A heating ribbon in a bag sealer grows about 1 mm each time it heats, and must stay taut. At each end it has a copper tab with a 2.4 mm eye. One piece at each end must pull the tab outwards and also bring in the current, 11.6 A for up to 2 s.

Take heights from the bar's lower edge and distances from its middle. The piece is mounted on an insulating face at 151 mm, in a groove 4.76 mm wide between heights 15.5 and 22, by a 2.2 mm screw at height 19. The tab's eye takes the pull at 153.6 mm and height 0.4, on a 10 degree upward slope. A 1 mm² stranded lead is soldered on above the screw. The user unhooks the tab by hand to change the ribbon. 4,000 pieces a year.

Spring and terminal can be one leaf, which saves a joint in an 11.6 A circuit. It is laser cut from hard spring steel strip, 0.38 mm thick and 4.6 mm wide, then bent twice and tinned for contact and solder.

About 15.3 mm of the leaf is free below the groove. Its rate is 3 x 205,000 x 0.021/15.3³ = 3.6 N/mm. The kink at height 15 is bent 6 degrees further than it sits, so hooking on the ribbon deflects the leaf 1.5 mm and it pulls with about 5 N. When the ribbon grows, each end gives up 0.5 mm and still holds over 3 N. The stress is about 750 MPa, which only hard strip stands. Pushed right home by hand, it can take a small set.

The lower end narrows to 1.8 mm to enter the eye. Its last 2 mm turn outwards by 30 degrees, so the tab can't drop off. A 1.5 mm eye above the screw hole holds the lead while it is soldered.

The part in CadQuery (millimetres):

```python
"""Ribbon spring, drawn as it sits with the ribbon hooked on.

Make it with the kink bent 6 degrees further, to about 15 degrees instead of the 9 drawn; without that it doesn't pull.
"""

from math import atan2, cos, hypot, pi, radians, sin, tan
import cadquery as cq

BAR_LENGTH = 309
TAB_T = 0.3
UNDERLAY_T = 0.13
RAMP_X = 149.5
RAMP_ANGLE = 10
SEAT_X = 151
LEAF_SCREW_Z = 19
LEAF_T, LEAF_WIDTH, LEAF_R, LEAF_TOP, LEAF_HOLE, SOLDER_EYE, SOLDER_Z = 0.38, 4.6, 1.6, 24.8, 2.4, 1.5, 23.3
KINK_Z = 15
HOOK_REACH, HOOK_ANGLE, HOOK_LENGTH, HOOK_WIDTH, HOOK_NECK_Z = 4.1, 30, 2, 1.8, (1.9, 3.3)


def polar(point, distance, angle):
    """The point (x, z) at a distance from another, in the direction of angle (radians)."""
    return point[0] + distance * cos(angle), point[1] + distance * sin(angle)


def on_ramp(reach, below=0):
    """The point (x, z) so far along the ramp from its knee, on the line that lies below the bar's edge."""
    knee = (RAMP_X + below * tan(radians(RAMP_ANGLE / 2)), -below)
    return polar(knee, reach, radians(RAMP_ANGLE))


def bend(corner, start, end, radius):
    """Three points of an arc about the bend at corner; start and end are the directions towards its centre."""
    middle = (start + end) / 2
    centre = polar(corner, (LEAF_R + LEAF_T / 2) / cos((end - start) / 2), middle)
    return [polar(centre, -radius, angle) for angle in (start, middle, end)]


KINK_AT, HOOK_AT = (SEAT_X + LEAF_T / 2, KINK_Z), on_ramp(HOOK_REACH, UNDERLAY_T + TAB_T / 2)
BLADE = (HOOK_AT[0] - KINK_AT[0], HOOK_AT[1] - KINK_AT[1])
BLADE_ANGLE = atan2(BLADE[1], BLADE[0])
TIP_ANGLE = BLADE_ANGLE + radians(HOOK_ANGLE)
TIP_AT = polar(HOOK_AT, HOOK_LENGTH, TIP_ANGLE)

# directions across the blade and the hook, towards the inside of the bends
BLADE_SIDE, TIP_SIDE = BLADE_ANGLE + pi / 2, TIP_ANGLE + pi / 2

outer_kink = bend(KINK_AT, 0, BLADE_SIDE, LEAF_R + LEAF_T)
outer_hook = bend(HOOK_AT, BLADE_SIDE, TIP_SIDE, LEAF_R + LEAF_T)
inner_kink = bend(KINK_AT, 0, BLADE_SIDE, LEAF_R)
inner_hook = bend(HOOK_AT, BLADE_SIDE, TIP_SIDE, LEAF_R)

strip = (
    cq.Workplane("XZ")
    .moveTo(SEAT_X, LEAF_TOP)
    .lineTo(*outer_kink[0])
    .threePointArc(outer_kink[1], outer_kink[2])
    .lineTo(*outer_hook[0])
    .threePointArc(outer_hook[1], outer_hook[2])
    .lineTo(*polar(TIP_AT, -LEAF_T / 2, TIP_SIDE))
    .lineTo(*polar(TIP_AT, LEAF_T / 2, TIP_SIDE))
    .lineTo(*inner_hook[2])
    .threePointArc(inner_hook[1], inner_hook[0])
    .lineTo(*inner_kink[2])
    .threePointArc(inner_kink[1], inner_kink[0])
    .lineTo(SEAT_X + LEAF_T, LEAF_TOP)
    .close()
    .extrude(LEAF_WIDTH, both=True)
)


def leaf_outline(tip, neck, shoulder):
    """The leaf seen on its face, narrowing to the hook."""
    half = [(HOOK_WIDTH / 2, tip), (HOOK_WIDTH / 2, neck), (LEAF_WIDTH / 2, shoulder), (LEAF_WIDTH / 2, LEAF_TOP)]
    return (
        cq.Workplane("YZ")
        .polyline(half + [(-y, z) for y, z in half[::-1]])
        .close()
        .moveTo(0, LEAF_SCREW_Z)
        .circle(LEAF_HOLE / 2)
        .moveTo(0, SOLDER_Z)
        .circle(SOLDER_EYE / 2)
    )


leaf = strip.intersect(leaf_outline(-HOOK_LENGTH, *HOOK_NECK_Z).extrude(BAR_LENGTH))

result = leaf
```
